- Finger pull and catch for the tank lid of a cleaning robot: 2,000 a year.
- It should open with a pull of 5 to 20 N, thousands of times, and survive 50 N at its front edge.
- Datum: centre line; y rearward, z up.
- The lid's top is at z = 676.5. A notch in its front edge, from y = −108 to −85.6, is 90.8 wide at the top.
- Under the lid, two round pads 6.4 wide with 2.3 holes face down at z = 667.5, x = ±30, y = −80.5.
- The catch must hold on the edge of a hatch below: a level wall from z = 661 to 664, its edge at y = −87.5, open behind.
- A finger well lies in front: 90 wide, from y = −158 to −94, floor z = 655.
- Wet hands, detergent.

Pull and catch can be one piece if the material springs, so I mould it in acetal.

The catch is a tongue 40 wide, 1.2 thick and about 14 long to its barb, which hooks 0.5 under the hatch's edge. Its stiffness is 3 × 2,800 × 5.76 / 13.8³ = 18.4 N/mm, so it gives way at 9 N sideways. Over the sloping barb, with some friction, that is a pull of about 12 N. Strain is about 0.5%, low enough for many openings.

The finger plate is 90 × 22 and 3 thick, flush with the lid, with 18.5 of height under it in the well. Two legs carry it down to feet 19 wide and 2.1 thick on the lid's pads. A 50 N pull bends the feet to about 47 MPa at the pads' edge, where their draft leaves 2.03 of thickness; acetal yields near 65.

The tongue's profile lies across x, so the mould could not open that way over 40 mm without draft. It opens along y instead, and the 3.2 screw holes, which cross that draw, are drilled afterwards.

CAD program (FreeCAD, mm):

```python
"""Lid tab."""

import FreeCAD as App
import Part
from FreeCAD import Vector
import math

SIDES = (-1, 1)
WALL = 3
RECESS_Z = 664
LID_FRONT = -108
LID_TOP = 676.5
HATCH_FRONT = -87.5
TAB_HALF = 45
TAB_DEPTH = 22
TAB_FOOT_Z = 667.5
LATCH_HALF = 20
LATCH_BARB = 0.5

TAB_SCREWS = [Vector(s * 30, LID_FRONT + TAB_DEPTH + 5.5, TAB_FOOT_Z - 2) for s in SIDES]


def across(half):
    return (-half, half)


def panel(u, v, r, y):
    """A rounded rectangle between two values on x and z."""
    (x0, x1), (z0, z1) = u, v
    k = r * (1 - math.sqrt(0.5))

    def p(x, z):
        return Vector(x, y, z)

    edges = [
        Part.LineSegment(p(x0 + r, z0), p(x1 - r, z0)),
        Part.Arc(p(x1 - r, z0), p(x1 - k, z0 + k), p(x1, z0 + r)),
        Part.LineSegment(p(x1, z0 + r), p(x1, z1 - r)),
        Part.Arc(p(x1, z1 - r), p(x1 - k, z1 - k), p(x1 - r, z1)),
        Part.LineSegment(p(x1 - r, z1), p(x0 + r, z1)),
        Part.Arc(p(x0 + r, z1), p(x0 + k, z1 - k), p(x0, z1 - r)),
        Part.LineSegment(p(x0, z1 - r), p(x0, z0 + r)),
        Part.Arc(p(x0, z0 + r), p(x0 + k, z0 + k), p(x0 + r, z0)),
    ]
    return Part.Wire([e.toShape() for e in edges])


def prism(u, v, r, y, amount, draft):
    """A rounded rectangle drawn out along y, narrowing by the draft."""
    (x0, x1), (z0, z1) = sorted(u), sorted(v)
    inset = abs(amount) * math.tan(math.radians(draft))
    near = panel((x0, x1), (z0, z1), r, y)
    far = panel((x0 + inset, x1 - inset), (z0 + inset, z1 - inset), r - inset, y + amount)
    return Part.makeLoft([near, far], True, True)


def tab_moulding():
    """Finger pull, two feet and between them the springy latch that hooks under the hatch's edge; a pull of about 12 N rides it over its ramp."""
    back, latch, barb, under = LID_FRONT + TAB_DEPTH, HATCH_FRONT + 0.3, RECESS_Z - WALL - 0.2, LID_TOP - WALL
    tongue = [(back, under + 1), (back, barb - 3.5), (latch + 0.4, barb - 3.5), (HATCH_FRONT - LATCH_BARB, barb - 1.1), (latch, barb), (latch, under + 1)]
    legs = [(s * (LATCH_HALF + 3), s * (TAB_HALF - 3)) for s in SIDES]
    tab = prism(across(TAB_HALF), (under, LID_TOP), 0.6, back, -TAB_DEPTH, 0.6)
    outline = Part.makePolygon([Vector(-LATCH_HALF, y, z) for y, z in tongue + tongue[:1]])
    tab = tab.fuse(Part.Face(outline).extrude(Vector(2 * LATCH_HALF, 0, 0))).removeSplitter()
    tab = tab.multiFuse([prism(x, (TAB_FOOT_Z - 2.1, under + 1), 0.6, back, -2.5, 1) for x in legs]).removeSplitter()
    tab = tab.multiFuse([prism(x, (TAB_FOOT_Z - 2.05, TAB_FOOT_Z + 0.05), 0.6, back - 1, 11, 0.6) for x in legs]).removeSplitter()
    return tab


tab = tab_moulding()
for place in TAB_SCREWS:
    tab = tab.cut(Part.makeCylinder(3.2 / 2, 4, place - Vector(0, 0, 1)))

result = tab.removeSplitter()
Part.show(result)
```
